A camera robot's turret turns 300° and must be caught softly if it overruns. A steel dog travels in a curved groove, and each end of the groove needs a cushion.

- Groove: centreline radius 72 mm, 12 mm wide, 12.5 mm deep, flat floor, ends rounded to 6 mm radius.
- Dog: 10 mm wide with a 5 mm nose radius, touching over 12 mm of height.
- From the dog's nose at first touch to the groove's end there are 21 mm along the centreline.
- A rotating flange passes 1 mm above the groove's rim.
- Push: 970 N, from 70 N m at the drive's limit. Run-in: about 12 J.
- Both ends should take the same piece. 200 a year, indoors.

Even spread over the dog's full 10 × 12 mm, 970 N would be 8 MPa, too much for a soft rubber block standing free. I use hard polyurethane, 60 Shore D, and let the groove's walls back it. The pad is 11 mm wide, so it can bulge 0.5 mm each way before the walls support it.

It is milled from 12.7 mm sheet at full thickness, so only the outline is cut. That stands 0.2 mm proud of the groove and leaves 0.8 mm under the flange at rest. With a modulus of about 200 MPa, a 12 J run-in shortens the pad by about 4 mm, a fifth of its length, and swells it upwards by about 1.3 mm, so for that moment it presses on the flange. The outline follows the 72 mm radius, is 20.5 mm long from the hollow to its rounded end, and fits the groove's end with room for glue.

The face towards the dog has a shallow hollow of 10 mm radius, so the rounded nose seats in the middle and doesn't wedge along a wall. The 5 mm nose doesn't fill the hollow, though: at 970 N it bears on a strip about 4 mm wide and 12 mm high, at some 20 MPa. Both faces are flat: turned over, the same pad fits the other end. How it takes repeated 12 J run-ins must be tested, and with it whether the nose leaves a lasting dent and whether rubbing on the flange loosens the glue.

The part in CadQuery (millimetres):

```python
"""Turret buffer."""

import math
import cadquery as cq

PAD_SHEET, PAD_SEAT_R = 12.7, 10  # cast polyurethane, 60 Shore D
STOP_R = 72
GROOVE_W = 12
TURRET_BUFFER_L = 21


def polar(r, degrees):
    return r * math.cos(math.radians(degrees)), r * math.sin(math.radians(degrees))


width = GROOVE_W - 1
end = math.degrees((TURRET_BUFFER_L - GROOVE_W / 2) / STOP_R)
inner, outer = STOP_R - width / 2, STOP_R + width / 2
foot = -width / 7

seat = cq.Workplane("XY").center(STOP_R, -PAD_SEAT_R).circle(PAD_SEAT_R).extrude(PAD_SHEET)
pad = (
    cq.Workplane("XY")
    .moveTo(math.sqrt(inner**2 - foot**2), foot)
    .threePointArc(polar(inner, end / 2), polar(inner, end))
    .tangentArcPoint(polar(outer, end), relative=False)
    .threePointArc(polar(outer, end / 2), (math.sqrt(outer**2 - foot**2), foot))
    .close()
    .extrude(PAD_SHEET)
    .cut(seat)
)

result = pad
```
